A 36 kg drilling unit stands on four posts on a machine table, and this job covers the front pair, 24 pieces a year, in oil mist and brass chips. Taking the table's top as height 0, each post stands upright between it and the flat underside of a 12 mm aluminium plate at 210 mm; on the post's axis an M8 screw comes up through the table and another down through a 9 mm hole in the plate, each reaching 16 mm into the post and tightened to as much as 15 kN. The worst outside load is the whole unit set down on one post, 360 N.

The outside load hardly matters: 360 N on the 264 mm² left around an M8 thread is 1.4 MPa. The screw sets the least diameter, because the post's end must not sink into the aluminium plate.

At 20 mm, with 0.5 mm chamfers and the plate's 9 mm hole, the end bears on π/4 x (19² - 9²) = 220 mm², or 68 MPa at 15 kN. A 12 mm post would leave 31 mm² and about 480 MPa, more than 6061 plate can stand.

Plain C45 bar is strong enough for the threads and turns well. Each end is faced square and tapped M8, 20 mm deep, which leaves 4 mm beyond the screw's tip. The length is 210 mm between faces. The outside is ground and hard chromed against rust and chips. Both ends are alike, so the post cannot be fitted upside down.

The part in FreeCAD (millimetres):

```python
"""Front post."""

import math

import FreeCAD as App
import Part
from FreeCAD import Vector

UP = Vector(0, 0, 1)
COARSE = {3: 0.5, 4: 0.7, 5: 0.8, 6: 1, 8: 1.25}  # ISO 261
DRILL_POINT = 0.3  # height of a 118 degree point for each mm of diameter
POST_D = 20
POST_CHAMFER = 0.5
FRONT_POST_L = 210
POST_THREAD, FOOT_THREAD_DEPTH = 8, 20  # the feet are bolted to the machine's table


def pilot(d, depth):
    """Diameter and depth of the drilled hole."""
    pitch = COARSE[d]
    return round(d - pitch + 0.01, 1), depth + math.ceil(4 * pitch) / 2 + 0.5


def tapped_hole(d, depth):
    """Cutter with its mouth at the origin, running up along z."""
    pilot_d, pilot_depth = pilot(d, depth)
    thread = Part.makeCylinder(d / 2, depth)
    drilled = Part.makeCylinder(pilot_d / 2, pilot_depth)
    point = Part.makeCone(pilot_d / 2, 0, DRILL_POINT * pilot_d, Vector(0, 0, pilot_depth))
    return thread.multiFuse([drilled, point]).removeSplitter()


length = FRONT_POST_L

r = POST_D / 2
p = Part.makeCylinder(r, length)
p = p.makeChamfer(POST_CHAMFER, [e for e in p.Edges if isinstance(e.Curve, Part.Circle)])

foot_hole = tapped_hole(POST_THREAD, FOOT_THREAD_DEPTH)
p = p.cut(foot_hole.mirror(Vector(0, 0, length / 2), UP))
p = p.cut(foot_hole)

result = p
Part.show(result)
```
